Needed: 40 uprights a year for the battery cages of a robot that hangs from an overhead wire.

- Each joins two level tubes, one above the other, both 13 mm in outside diameter and parallel. Their axes are 141 mm apart; the lower axis is the datum.
- A flat bar, 25 mm high, is welded across the post's side, centred 93 mm up.
- The joints at both ends are welded all round and seal the post.
- Load: up to 150 N of pull or push along the post, from batteries and control box.
- Outdoors, knocked about in a van.

Pull along a tube is easy to carry. At 13 × 1.5 mm the section is 54 mm², so 150 N gives 2.8 MPa. The same diameter as the level tubes lets the joint wrap a quarter round them, which is worth more here than a thicker wall.

The post is 6063-T6 tube, sawn to 132 mm. Each end is notched with a 13 mm fishmouth that sits on its neighbour. A full fishmouth would run out in feather edges that burn away under the torch, so the ends are cut off 4.5 mm short of the neighbours' axes, which leaves blunt tips.

Because the welds seal it, a 3 mm cross hole lets the hot air out. It sits 15 mm above the lower axis, where it also drains. For the air alone it could sit anywhere clear of the flat bar, but outdoors a hole 60 mm up is too high: rain that gets in stands up to 52 mm deep over the lower joint, and can split the tube when it freezes. At 15 mm about 7 mm stays, a shallow pool that can rise as it freezes, and the hole's edge is still 9 mm above the notch's tips, clear of the weld. The post must be welded in with the hole at the bottom.

The part in CadQuery (millimetres):

```python
"""Cage post. It stands along z, and the level tubes run along y; the lower one's axis, the datum, is at z = 9.
The end with the hole goes down. The flat bar on this post is centred at z = 102."""

import cadquery as cq

TUBE_D = 13
TUBE_WALL = 1.5
COPE = 4.5
CAGE_TOP = 150
CAGE_FOOT = 9
POST_DRAIN = 15  # above the lower axis: clear of the weld, and low enough to let rain out


def cope(z):
    """The fishmouth with which a tube's end sits on the tube that runs through point."""
    return cq.Workplane("XZ", origin=(0, 0, z)).circle(TUBE_D / 2).extrude(TUBE_D, both=True)


def cross_hole(d, z):
    return cq.Workplane("YZ", origin=(0, 0, z)).circle(d / 2).extrude(TUBE_D, both=True)


first, last = CAGE_FOOT + COPE, CAGE_TOP - COPE

result = (
    cq.Workplane("XY", origin=(0, 0, first))
    .circle(TUBE_D / 2)
    .circle(TUBE_D / 2 - TUBE_WALL)
    .extrude(last - first)
    .cut(cope(CAGE_FOOT))
    .cut(cope(CAGE_TOP))
    .cut(cross_hole(3, CAGE_FOOT + POST_DRAIN))
)
```
